Holds the outer ring of a motor's front bearing (40 x 80 x 18) in an aluminium shield, and forms the seat for a holding brake behind it. Datum: the shield's seat face, level with the bearing's rear face.
- Shield: register 110.4 mm across, 2 deep.
- On a 90 mm circle, eight M5 screws come from the front. The four at 45°, 135° and so on end in this part and reach 6 mm past the datum. The four at 0°, 90° and so on pass through to the brake.
- A 4 mm dowel passes through on the same circle at 22.5°.
- The brake centres here by a spigot of 69.6 mm that enters up to 2 mm. Its working gap is only 0.3 mm.
- The bearing's inner ring, 53 mm across, turns and must stay clear.
- Thrust 250 N, brake torque 40 Nm.
- 3000 a year.

The loads are small: 250 N is about 63 N a screw. Thread length and flatness decide the plate. At 7.5 mm thick it gives the M5 screws their full 6 mm, 1.2 diameters, and they end 1.5 mm below the rear face, out of the brake's way.

It is a plain ring of S235, laser cut. The holes are drilled and four of them tapped in a jig. Both faces are then ground, because any error in parallelism goes straight into the brake's 0.3 mm gap. Zinc keeps rust away.

The outside is 110 mm, 0.2 mm clear of the register all round. The 70 mm bore bears on the outer 5 mm of the bearing, clears the inner ring and centres the brake's spigot. Four holes of 5.5 mm pass the brake's screws, and one of 4.2 mm the dowel.

The model, in CadQuery:

```python
"""Bearing retainer."""

import math
import cadquery as cq

CLEARANCE = {3: 3.4, 4: 4.5, 5: 5.5, 8: 9}
DOWEL_D = 4
DOWEL_PLAY = 0.2
BOSSES = 8
BOSS_CIRCLE = 90
RETAINER_D = 110
RETAINER_BORE = 70
RETAINER_T = 7.5
BRAKE_DOWEL_ANGLE = 22.5


def polar(radius, angle):
    return radius * math.cos(math.radians(angle)), radius * math.sin(math.radians(angle))


def bolt_circle(diameter, count, start=0):
    return [polar(diameter / 2, start + 360 * k / count) for k in range(count)]


RETAINER_SCREWS, BRAKE_SCREWS = bolt_circle(BOSS_CIRCLE, BOSSES // 2, 45), bolt_circle(BOSS_CIRCLE, BOSSES // 2)
BRAKE_DOWEL_AT = polar(BOSS_CIRCLE / 2, BRAKE_DOWEL_ANGLE)


def make_bearing_retainer():
    return (
        cq.Workplane("XY")
        .circle(RETAINER_D / 2)
        .circle(RETAINER_BORE / 2)
        .extrude(RETAINER_T)
        .pushPoints(RETAINER_SCREWS)
        .circle(5 / 2)
        .cutThruAll()
        .pushPoints(BRAKE_SCREWS)
        .circle(CLEARANCE[5] / 2)
        .cutThruAll()
        .pushPoints([BRAKE_DOWEL_AT])
        .circle((DOWEL_D + DOWEL_PLAY) / 2)
        .cutThruAll()
    )


result = make_bearing_retainer()
```
